A clear dome closes each end of an underwater vehicle's hull, and this part holds it down on its O-ring; 40 are needed a year. Taking the hull's end face as z = 0 and the dome's axis as centre, the dome has a flange 100 mm across and 5 mm thick, then a 94 mm body. Six M4 threads in the hull's face lie on a 108 mm circle, the first at 30°, and four 6 mm tie rods pass at (±54, 35) and (±45, −46) mm, with their nuts in front. Side guards fasten to the front at (±57, ±12) mm by M4 screws. Water at 2.5 MPa pushes the dome onto its seat, so the dome loads this part only with its seal's squeeze; it should stay within 135 × 130 mm.

Since depth pressure seats the dome, the frame needs only enough stiffness to keep the O-ring evenly squeezed at the surface. I mill it from 11 mm of 6061-T6 and anodise it.

A recess 100.6 mm across and 5 mm deep takes the flange. The opening in front is 94.6 mm, which leaves 0.3 mm round the dome and a 6 mm thick lip that overlaps the flange by 2.7 mm. The recess matches the flange's depth, so tightening stops when the frame meets the hull's face.

The six 4.5 mm screw holes leave 1.45 mm to the recess. The rods get 6.6 mm holes, and the guards' M4 threads run through the full thickness.

The outline is 124 × 120 mm and steps in above the upper rods. A 1.5 mm chamfer breaks its outer edge and 0.8 mm the opening.

The part in CadQuery (millimetres):

```python
"""Dome frame."""

import math
import cadquery as cq

SIDES = (-1, 1)
CLEAR = {2: 2.4, 3: 3.4, 4: 4.5, 5: 5.5, 6: 6.6, 10: 10.5}


def polar(r, angle):
    return r * math.cos(math.radians(angle)), r * math.sin(math.radians(angle))


def mirrored(half):
    """A closed list of corners from those on the side where the first coordinate is positive."""
    return half + [(-u, *rest) for u, *rest in reversed(half)]


RODS = [(s * y, z) for y, z in ((54, 35), (45, -46)) for s in SIDES]
DOME_FRAME_T = 11
FRAME_CHAMFER, OPENING_CHAMFER = 1.5, 0.8
FRAME = mirrored([(62, -60, 6), (62, 43, 8), (44, 43, 5), (26, 60, 3)])
DOME_R = 47
DOME_FLANGE_D = 100
DOME_FLANGE_T = 5
DOME_PLAY = 0.6
FRAME_SCREWS = [polar(54, 30 + 60 * i) for i in range(6)]
GUARD_SCREWS = [(57, -12), (57, 12)]
DOME_FRAME_HOLES = [(RODS, CLEAR[6]),
                    (FRAME_SCREWS, CLEAR[4]),
                    ([(s * u, v) for u, v in GUARD_SCREWS for s in SIDES], 4)]


def outline(corners, thickness):
    """A plate through corners (u, v, radius)."""
    plate = cq.Workplane("XY").polyline([(u, v) for u, v, _ in corners]).close().extrude(thickness)
    for u, v, r in corners:
        corner = cq.selectors.NearestToPointSelector((u, v, thickness / 2))
        plate = plate.edges("|Z").edges(corner).fillet(r)
    return plate


def disc(d, height):
    return cq.Workplane("XY").circle(d / 2).extrude(height)


frame = outline(FRAME, DOME_FRAME_T).faces(">Z").edges().chamfer(FRAME_CHAMFER)
frame = frame.cut(disc(2 * DOME_R + DOME_PLAY, DOME_FRAME_T))
frame = (
    frame.faces(">Z").edges("%CIRCLE").edges(cq.selectors.RadiusNthSelector(-1))
    .chamfer(OPENING_CHAMFER)
)
frame = frame.cut(disc(DOME_FLANGE_D + DOME_PLAY, DOME_FLANGE_T))
for at, d in DOME_FRAME_HOLES:
    frame = frame.cut(cq.Workplane("XY").pushPoints(at).circle(d / 2).extrude(DOME_FRAME_T))

result = frame
```
